- Carries an 18 mm cable harness outward from a robot's turntable, over a fixed stop, and lets it drop beyond.
- Datum: the turntable's axis and top face. The turntable's radius is 100 mm.
- Two M6 threads in the turntable lie on one radial line, at 68 and 83 mm. From 60 mm out to the turntable's edge, neighbours leave 11 mm free on each side of that line; beyond the edge, the sides are free.
- The stop fills radii 102 to 126 mm, up to 10 mm above the datum, and passes underneath. So do its round buffers, 20 mm across, whose middle lies at 111 mm radius, level with the datum.
- The harness runs radially through two P-clips, each 12 mm wide and 1.6 mm thick, with an M6 hole and the cable's centre 16 mm to its side.
- Pull of the harness: allow 20 N downward at the outer clip.
- Dry room; hands come near it. Yearly need: one.

A bracket that must climb over an obstacle and end in a shelf suits one bent strip. It is laser cut from 3 mm S235, 20 mm wide, and cranked twice with 3 mm inside radii.

The riser stands at 97 to 100 mm radius, just inside the stop. It is flat, so its edges reach 100.5 mm and pass the stop with 1.5 mm to spare, of which the fixing holes' play can take 0.4 mm, as the strip can shift and turn at once. The shelf's top is at 20 mm, so its underside passes 7 mm over the stop. It runs out to 150 mm, which puts the outer clip, at 142 mm, well past the stop's edge at 126 mm. On one side the shelf widens to 22 mm from the centre line, to support the clips under the cable.

The weakest section is at the outer fixing hole: 20 N × 59 mm/19.5 mm³ = 61 MPa, well below the steel's 235 MPa.

The clips' M6 threads are cut in the shelf, so no nuts hang into the gap. The screws do: an M6 × 10 reaches 5.4 mm below the shelf and passes 1.6 mm over the stop. A 12 mm screw would strike it, so 10 mm is the longest allowed. The corners of its widened side are rounded to 4 mm. So are the outer corner on the narrow side and the two at the strip's inner end, and the whole outline is broken by 0.5 mm on both faces: hands and the falling harness can touch them, and square corners and sharp edges could cut skin or the cable's jacket. The inside corner, where the shelf widens, has a 2 mm radius, so the edge tool runs on through it. The holes are only deburred, as screws fill them.

CAD program (build123d, mm):

```python
"""Harness carrier. x runs outward from the turret's axis; the harness lies in two clips on its shelf."""

from build123d import *

CLEAR = {2.5: 2.9, 3: 3.4, 4: 4.5, 5: 5.5, 6: 6.6, 8: 9, 10: 11, 16: 18}
SEATS = {2.5: 5, 3: 6, 4: 8, 5: 9.5, 6: 11, 8: 14}
EDGE_R = 4
INSIDE_R = 2  # where the shelf widens
CUT_EDGE = 0.5  # chamfer for hands and harness
CLIP_W = 12
CLIP_REACH = 16
CARRIER_W = 20
CARRIER_T = 3
CARRIER_H = 20
CARRIER_FROM, CARRIER_RISE, CARRIER_TO, CARRIER_SCREWS, CARRIER_CLIPS = 60, 97, 150, [(68, 0), (83, 0)], [(114, 0), (142, 0)]
CARRIER_SHELF = CLIP_REACH + CLIP_W / 2
FROM_TOP = (Align.CENTER, Align.CENTER, Align.MAX)


def above(points, z):
    """Places on a face that looks up."""
    return [Pos(x, y, z) for x, y in points]


def holes(places, d, depth):
    with Locations(*places):
        Cylinder(d / 2, depth, align=FROM_TOP, mode=Mode.SUBTRACT)


def screw_holes(places, m, depth, sink=0):
    """Clearance holes, counterbored by sink."""
    holes(places, CLEAR[m], depth)
    if sink:
        holes(places, SEATS[m], sink)


SHELF_FROM = CARRIER_RISE + 3 * CARRIER_T

low, high = (CARRIER_RISE + CARRIER_T, 0), (CARRIER_RISE, CARRIER_H)
inner = [(CARRIER_RISE, CARRIER_T), (CARRIER_RISE + CARRIER_T, CARRIER_H - CARRIER_T)]
with BuildPart() as part:
    with BuildSketch(Plane.XZ) as section:
        with BuildLine():
            Polyline((CARRIER_FROM, 0), low, inner[1], (CARRIER_TO, CARRIER_H - CARRIER_T), (CARRIER_TO, CARRIER_H), high, inner[0], (CARRIER_FROM, CARRIER_T), close=True)
        make_face()
        for bends, radius in ((inner, CARRIER_T), ((low, high), 2 * CARRIER_T)):
            fillet([section.vertices().sort_by_distance(corner)[0] for corner in bends], radius)
    extrude(amount=CARRIER_W / 2, both=True)
    with BuildSketch(Plane.XY.offset(CARRIER_H)) as shelf:
        with Locations((SHELF_FROM, 0)):
            Rectangle(CARRIER_TO - SHELF_FROM, CARRIER_SHELF, align=Align.MIN)
        fillet(shelf.vertices().group_by(Axis.Y)[-1], EDGE_R)
    extrude(amount=-CARRIER_T)
    free = [(CARRIER_FROM, -CARRIER_W / 2, 0), (CARRIER_FROM, CARRIER_W / 2, 0), (CARRIER_TO, -CARRIER_W / 2, CARRIER_H)]
    for places, radius in ((free, EDGE_R), ([(SHELF_FROM, CARRIER_W / 2, CARRIER_H)], INSIDE_R)):
        fillet([part.edges().filter_by(Axis.Z).sort_by_distance(place)[0] for place in places], radius)
    chamfer(part.edges().filter_by(Axis.Y).group_by(Axis.X)[-1], CUT_EDGE)  # from the shelf's end it follows the rounded outline all the way, on both faces
    screw_holes(above(CARRIER_SCREWS, CARRIER_T), 6, CARRIER_T)
    holes(above(CARRIER_CLIPS, CARRIER_H), 6, CARRIER_T)  # M6

result = part.part
```
